Covers the axle screw of a pool robot's wheel. A service hand must get it off and on again many times.

Heights count outward from the face of the panel that it fits:
- panel 2.4 thick with a 27.5 mm hole, flared to 29 at the face, at the bottom of a round well 55 across and 6.5 deep;
- in the middle, an 18 mm washer and a 10.5 mm screw head up to +3;
- three screw heads, 6.6 across, on R20 up to +2.9;
- behind the panel, a 22 mm hub up to −2.9 and ribs up to −5.9.

It must go in by thumb at no more than 30 N, stay on against 30 N, and come off with a screwdriver unharmed. Chlorinated water and sun. Production is 80,000 a year.

Repeated snapping calls for a ductile plastic, so I choose PP and mould cap and fingers in one. It must be a grade stabilised against UV, as plain PP goes brittle in the sun.

The disc is 54 across, slightly domed, and sits in the well with 0.5 all round. Under it a 27.2 mm skirt is parted by two crossed gaps, 12 wide, into four fingers about 11 long. A bead of 0.65 on each has to bend in by 0.5 to pass the hole, a strain of 1 to 2%, which PP bears many times.

The lead-in is slender and the return face stands at 40° to the axis. I estimate 25 N to push in and 40 N to pull out; both are to be tested. A collar on the fingers rests on the panel, so the cap doesn't rattle.

A notch in the disc's edge, 5 wide and 0.8 deep, takes the screwdriver.

The part in build123d (millimetres):

```python
"""Hub cap. A round cap. Its fingers snap through the panel with about 25 N; their return face of 40 degrees lets go at about 40.

z points outward, and the panel's face lies at z = 18.9.
"""

import math
from build123d import *

DRAFT = 0.7
SUB = Mode.SUBTRACT
HUB_TOP = 16.0
CAP_R = 27.0
CAP_SKIRT_R = 13.6
CAP_UNDER = 24.6
CAP_GAP = 12.0


def lean(length, angle=DRAFT):
    return abs(length) * math.tan(math.radians(angle))


def rounded(xs, ys, z, r=0.0, inset=0.0):
    """A level rectangle with round corners."""
    (x0, x1), (y0, y1) = sorted(xs), sorted(ys)
    wire = Wire.make_polygon([(x0 + inset, y0 + inset, z), (x1 - inset, y0 + inset, z), (x1 - inset, y1 - inset, z), (x0 + inset, y1 - inset, z)])
    return Face(wire).fillet_2d(r - inset, wire.vertices()).outer_wire() if r else wire


def block(xs, ys, z0, z1, r=0.0, angle=DRAFT):
    """An upright block that has its sizes at z0 and is drafted toward z1."""
    return Solid.make_loft([rounded(xs, ys, z0, r), rounded(xs, ys, z1, r, lean(z1 - z0, angle))], ruled=True)


def cap_gaps(z0, z1):
    """Two crossed slots part the cap's skirt into four fingers."""
    return [block((-CAP_SKIRT_R - 4, CAP_SKIRT_R + 4), (-CAP_GAP / 2, CAP_GAP / 2), z0, z1, angle=1).rotate(Axis.Z, a) for a in (0, 90)]


catch, seat, r, bead = HUB_TOP + 0.63, HUB_TOP + 2.92, CAP_SKIRT_R, 0.65
with BuildPart() as cap:
    with BuildSketch(Plane.XZ):
        with BuildLine():
            ThreePointArc((0, 28), (14, 27.5), (CAP_R - 0.6, 26.1))
            Polyline((CAP_R - 0.6, 26.1), (CAP_R, 25.4), (CAP_R, CAP_UNDER), (r, CAP_UNDER), (r, seat + 1.3), (r + 1.8, seat + 1.1), (r + 1.8, seat), (r, seat - 0.05), (r, catch), (r + bead, catch - bead / lean(1, 40)),
                     (r + bead, catch - 1.1), (r - 0.3, catch - 3.2), (r - 1.1, catch - 3.2), (r - 1.3, 25.1), (0, 25.6), (0, 28))
        make_face()
    revolve(axis=Axis.Z)
    add(cap_gaps(catch - 4, CAP_UNDER), mode=SUB)
    add(block((-2.5, 2.5), (-CAP_R - 1, 0.8 - CAP_R), CAP_UNDER, 28, angle=-1), mode=SUB)  # a notch to pry at

result = cap.part
```
